- Gives a small name label a flat seat on the round front of a gimbal's motor housing.
- Housing: anodised aluminium cylinder, 52 mm in diameter, with 32 mm of free height. It must not be drilled, as the motor spins behind a 1.4 mm wall.
- Label: self-adhesive, 9 x 10 mm, with 2.5 mm corner radii; the longer side stands upright.
- It should sit close to the housing and leave no edge to catch on cases or leads.
- No load but handling. Dry weather, sun.
- 40 a year.

A flat label on a 52 mm cylinder would lift at its edges, so this piece is curved behind and flat in front. Its back has the housing's 26 mm radius and is glued on, which leaves the thin wall alone.

It is only 1.2 mm thick, 13 mm wide and 14 high, with 4 mm corners, and follows the cylinder outside as well. The label's seat is a flat of 9.4 x 10.4 mm cut into that curve. It is 0.4 mm deep along the middle and runs out at the sides, with 0.8 mm of material left behind it at the thinnest.

A square rim would stand off the housing as a step of 1.2 mm all round, on which a lead or a case's lining can catch. Its outer edge is therefore rounded by 1 mm, so that both slide over it; less than 0.5 mm stays upright at the foot. The border round the seat is 1.8 mm wide and has room for the rounding.

PA12 printing gives both curves without a tool, and black nylon matches the housing.

The part in FreeCAD (millimetres):

```python
"""Front bezel. The blank badge on the pan housing."""

import FreeCAD as App
import Part
from FreeCAD import Vector

JOINT_R = 26


def slab(x0, x1, y0, y1, z0, z1, corner):
    box = Part.makeBox(x1 - x0, y1 - y0, z1 - z0, Vector(x0, y0, z0))
    corners = [e for e in box.Edges if abs(e.tangentAt(e.FirstParameter).y) > 0.9]
    return box.makeFillet(corner, corners)


def ring(bore, d, z0, z1):
    outer = Part.makeCylinder(d / 2, z1 - z0, Vector(0, 0, z0))
    inner = Part.makeCylinder(bore / 2, z1 - z0 + 2, Vector(0, 0, z0 - 1))
    return outer.cut(inner)


bezel = slab(-6.5, 6.5, -28, -24, -7, 7, 4)
bezel = bezel.common(ring(2 * JOINT_R, 2 * JOINT_R + 2.4, -8, 8)).Solids[0]
front = min(bezel.Faces, key=lambda f: f.CenterOfMass.y)
bezel = bezel.makeFillet(1, front.Edges)  # leads and linings slide over the rim
bezel = bezel.cut(slab(-4.7, 4.7, -28, -(JOINT_R + 0.8), -5.2, 5.2, 2.4))

result = bezel
Part.show(result)
```
